The upper run of a robot's rubber track lies on rollers, each made of two equal discs with a carrier between them. Design the disc. We need 800 a year.

- Track: 65 mm wide. It rides on the tips of its teeth. Guide lugs in its middle, 35.5 mm wide, reach 5.8 mm further in and must pass between the discs.
- Carrier: a boss 32 mm in diameter and 22 mm wide. It holds two sealed 6000-2RS bearings (10 × 26 × 8) side by side, in the middle of the gap between the discs. The opening beside the bearings is 17.8 mm at its narrowest.
- Axle: a shoulder screw through both discs and bearings, 10 mm in diameter, 40 mm long in the shoulder, with a head 16 × 7 mm and an M8 lock nut.

The track presses on each roller with up to about 50 N, in mud and grit. The outer disc comes off whenever a track is changed.

Two dimensions follow from the lugs. The gap between the discs is 36 mm: two 8 mm bearings and a 10 mm hub on each disc. The disc's radius is 23 mm, so the lugs reach in to 17.2 mm and clear the carrier's boss, 16 mm in radius.

The hub is 15 mm in diameter and passes through the carrier's opening. It must press on the bearing's inner ring only, and a shoulder against a sealed 6000 may be about 13 mm at most: at 15 mm the hub would overlap the seal by 1 mm all round and could rub on it. So the last 1 mm of the hub is turned down to 12.5 mm. With a 3.5 mm web on each disc, the clamped stack is 43 mm, longer than the 40 mm shoulder, so the nut clamps the discs and doesn't bottom on the screw.

The rim is 12 mm wide and 4 mm thick, and is open outward, so the screw's head sits inside it. Two discs then span 60 of the track's 65 mm. Six 5 mm holes lighten the web. The disc is turned from 6061-T6 bar, which is ample for 50 N. The nut loads it harder: it bears on the web only from the 10 mm bore out to about 11.6 mm, or 27 mm². The usual 25 N m for M8 clamps with about 16 kN, which is 580 MPa on metal that yields at 276 MPa. So the nut is tightened to 8 N m only: that gives 5 kN, about 190 MPa under the nut and 150 MPa on the hub's 12.5 mm end. The track's 50 N needs far less.

CAD program (CadQuery, mm):

```python
"""Roller disc."""

import cadquery as cq

MAIN_GROOVE = 36
ROLLER_R = 23
DISC_HUB, DISC_W, DISC_WEB, DISC_RIM, DISC_HOLES = 15, 12, 3.5, 4, 6  # the M8 nut on the web is tightened to 8 N m only
DISC_END, DISC_END_L = 12.5, 1  # the hub's end clears the bearing's seal
ROLLER_HOLES = (12.5, 5)
BEARING = {6000: (10, 26, 8), 6002: (15, 32, 9), 6805: (25, 37, 7), 6808: (40, 52, 7), 6909: (45, 68, 12)}
DISC_HUB_L = MAIN_GROOVE / 2 - BEARING[6000][2]


def disc_section(radius):
    """The points (radius, z) of the disc's half section, with sharp corners."""
    bore, face, floor = BEARING[6000][0] + 0.02, DISC_HUB_L + DISC_W, DISC_HUB_L + DISC_WEB
    return [
        (bore / 2, 0),
        (DISC_END / 2, 0),
        (DISC_END / 2, DISC_END_L),
        (DISC_HUB / 2, DISC_END_L),
        (DISC_HUB / 2, DISC_HUB_L),
        (radius, DISC_HUB_L),
        (radius, face),
        (radius - DISC_RIM, face),
        (radius - DISC_RIM, floor),
        (bore / 2, floor),
    ]


wheel = (
    cq.Workplane("XZ")
    .polyline(disc_section(ROLLER_R))
    .close()
    .revolve(360, (0, 0, 0), (0, 1, 0))
)

# rim, outer edge at the web, bore
wheel = wheel.faces(">Z").edges().chamfer(1)
wheel = wheel.edges(cq.selectors.RadiusNthSelector(-1)).edges("<Z").chamfer(0.5)
wheel = wheel.faces("<Z").edges(cq.selectors.RadiusNthSelector(0)).chamfer(0.3)

wheel = (
    wheel.copyWorkplane(cq.Workplane("XY", origin=(0, 0, DISC_HUB_L + DISC_W)))
    .polarArray(ROLLER_HOLES[0], 0, 360, DISC_HOLES)
    .hole(ROLLER_HOLES[1])
)

result = wheel
```
